Design the shaft that drives the orbiting scroll of a vacuum pump at 1,800 rpm. Take distances along the main axis from the front face of the front bearing pair.

Behind that face lie the pair (0 to 30 mm), a 50 mm rotor (104 to 154), a trim weight (154 to 166) and the rear bearing (171 to 186). Ahead are a 5 mm ring and a counterweight (5 to 29). All, with spacers between, have 25 mm bores and are clamped endwise by an M8 screw and washer behind. A second bearing pair, also 25 mm bore, sits from 38 to 68 mm ahead on an axis 4.5 mm off, held by its own M8 screw. A non-turning ring with a 45 mm bore round that axis starts at 34.

Keys are 8 × 7 mm, on the crank's side: 20 long for the counterweight, 40 for rotor and trim weight. The pin sees 600 N radially and up to 1,250 N endwise either way; torque is 2.1 N m. Yearly need: 4,000.

Everything slides on from the two ends, so I want one plain 25 mm journal, one 25 mm pin and a collar between them. It is turned from 42CrMo4 bar, the pin in offset jaws, and both diameters are then ground. No wheel can grind a sharp corner where journal and pin meet collar and shoulder, and a radius left at the collar would hold the counterweight off it and set the pin too far forward. So each of these two corners has a relief 1.5 mm wide and 0.3 mm deep, cut into the 25 mm diameter. The turning tool's 0.2 mm corner radius stays below the ground surface, and the collar's relief stops 0.5 mm short of the keyway.

Bending is greatest about the middle of the front pair: 600 N × 68 mm + 1,250 N × 4.5 mm = 46 N m. On 25 mm that is 30 MPa, with no more at the keyway nearer the pin. The collar's relief, the more loaded of the two, sees 21 N m on 24.4 mm: 15 MPa, or 45 MPa if its corners triple it. So strength is no issue, and the bearings' bore can set the diameter.

The collar is 42 mm across and 4 thick. The pin's 32 mm shoulder reaches 20.5 mm from the main axis, so the collar's 21 mm radius just carries it. Its rear face stops the counterweight, and its front face stays 1 mm clear of the non-turning ring.

Both ends stop 1 mm short of their bearings, so the washers clamp the inner rings and not the shaft. The keyways are 4 mm deep with round ends. Each end has an M8 thread 18 mm deep.

The model, in build123d:

```python
"""Crankshaft."""

from build123d import *

PITCH = {3: 0.5, 4: 0.7, 5: 0.8, 6: 1, 8: 1.25}
THROW = 4.5
SHAFT_D = 25
BEARING_B = 15
CRANK_BEARING_Z = 53
REAR_BEARING_Z = -186
HUB_Z = CRANK_BEARING_Z - BEARING_B
COLLAR_D, COLLAR_Z, COLLAR_T, SHOULDER_D = 42, 29, 4, 32
RING_T = 5
TRIM_Z = REAR_BEARING_Z + BEARING_B + RING_T
SHAFT_ENDS = (REAR_BEARING_Z + 1, CRANK_BEARING_Z + BEARING_B - 1)  # short, so that the end washers clamp the rings
KEY_W = 8
KEY_SUNK = 4
KEYS = [(17, 20), (TRIM_Z + 21, 40)]  # middle, length
END_THREAD = 18
RELIEF_W, RELIEF_DEPTH = 1.5, 0.3  # where the ground diameters meet collar and shoulder; the tool's 0.2 corner radii are left out


def turned(*profile):
    """A solid of revolution about z from (radius, z) corners."""
    with BuildPart() as solid:
        with BuildSketch(Plane.XZ):
            Polygon(*profile, align=None)
        revolve(axis=Axis.Z)
    return solid.part


def pilot_depth(size, depth):
    return depth + 3 * PITCH[size]


def tapped(size, depth):
    """The room of a blind tapped hole, down from z = 0."""
    core, end = (size - PITCH[size]) / 2, -pilot_depth(size, depth)
    return turned((0, 1), (size / 2, 1), (size / 2, -depth), (core, -depth), (core, end), (0, end))


def facing(point, normal):
    return Location(Plane(point, z_dir=normal))


PLAN = Plane((0, 0, 0), x_dir=(1, 0, 0), z_dir=(0, -1, 0))  # sketched in (x, z); its normal points away from the crank's side

rear, front = SHAFT_ENDS
with BuildPart() as shaft:
    r = SHAFT_D / 2
    add(turned((0, rear), (r - 0.5, rear), (r, rear + 0.5), (r, COLLAR_Z - RELIEF_W), (r - RELIEF_DEPTH, COLLAR_Z - RELIEF_W), (r - RELIEF_DEPTH, COLLAR_Z),
               (COLLAR_D / 2, COLLAR_Z), (COLLAR_D / 2, COLLAR_Z + COLLAR_T), (0, COLLAR_Z + COLLAR_T)))
    with Locations((0, THROW)):
        add(turned((0, COLLAR_Z), (SHOULDER_D / 2, COLLAR_Z), (SHOULDER_D / 2, HUB_Z), (r - RELIEF_DEPTH, HUB_Z), (r - RELIEF_DEPTH, HUB_Z + RELIEF_W), (r, HUB_Z + RELIEF_W),
                   (r, front - 0.5), (r - 0.5, front), (0, front)))
    with Locations((0, THROW, front), facing((0, 0, rear), (0, 0, -1))):
        add(tapped(8, END_THREAD), mode=Mode.SUBTRACT)
    with BuildSketch(PLAN.offset(KEY_SUNK - r)):
        for z, length in KEYS:
            with Locations((0, z)):
                SlotOverall(length, KEY_W, rotation=90)
    extrude(amount=-10, mode=Mode.SUBTRACT)

result = shaft.part
```
